A telescope's dust cover rests on the rim of its hood. At either end an arm, held down in a conical cup of its own, is joined to the cover's upright end face. Cover and arm each find their own seat, so a gap of about 0.5 to 1.5 mm is left between them. It differs from end to end and is known only at assembly.

Fill that gap so that tightening the joint moves neither piece.

- Contact area: 40 mm wide, 36 mm high. Datum: its centre.
- Two M5 screws pass at (±10, 0).
- Two 4 mm pins pass at (±14, -12). They are fitted last, in holes reamed through arm and cover, and take the shear.
- Load: half of a 7 kg cover at 15 g, about 515 N.
- Must go in from above with the arm in place.
- Two a year.

Only the thickness matters here, and it is not known until the cover and the arm are both seated. So the shim is a plain aluminium plate, milled to shape from thicker stock and ground to the gap measured at its own end, nominally 1 mm. Since cover and arm each find their own seat, their faces need not be parallel: the gap is measured at all four corners, any taper is ground into the plate, and the plate is marked for its end and its way round.

It fills the whole 40 x 36 mm contact area, with 1 mm corners. Pressed over that area, the joint cannot rock when the screws are tightened.

The screw holes are 5.5 mm and the pin holes 4.5 mm. The larger pin holes are deliberate: the pins locate arm against cover, and a shim that gripped them would add a third hole to line up. Closed holes mean that the plate slides down into the gap before any screw goes in, which the assembly order allows. Where the gap is wider at the bottom than at the top, the plate's thick edge would stick at the top: the arm's hold-down bolt is then slackened, with the arm still in its cup, until the plate passes, and tightened again to seat the arm before the screws go in.

The model, in CadQuery:

```python
"""Arm shim. Ground to the gap that is left when the cover lies on the rim and the arm's cone in its cup."""

import cadquery as cq

COVER = (377, 246, 182)
ARM_W = 40
ARM_SCREWS_Z = 1196
ARM_SHIM_T, ARM_PINS_AT = 1, (14, 1184)
ARM_OUTLINE = [(COVER[0] + ARM_SHIM_T, 1178), (COVER[0] + ARM_SHIM_T, 1214), (398, 1210), (440, 1154), (497, 1154), (497, 1127), (411, 1127), (411, 1178)]
CLEARANCE = {4: 4.5, 5: 5.5}
SIDES = (-1, 1)

ARM_SCREWS = [(s * 10, 0) for s in SIDES]
ARM_PINS = [(s * ARM_PINS_AT[0], ARM_PINS_AT[1] - ARM_SCREWS_Z) for s in SIDES]

y0, y1 = ARM_OUTLINE[0][1] - ARM_SCREWS_Z, ARM_OUTLINE[1][1] - ARM_SCREWS_Z

plate = (
    cq.Workplane("XY")
    .moveTo(0, (y0 + y1) / 2)
    .rect(ARM_W, y1 - y0)
    .extrude(ARM_SHIM_T)
    .edges("|Z")
    .fillet(1)
    .pushPoints(ARM_SCREWS)
    .circle(CLEARANCE[5] / 2)
    .cutThruAll()
    .pushPoints(ARM_PINS)
    .circle(CLEARANCE[4] / 2)
    .cutThruAll()
)

result = plate
```
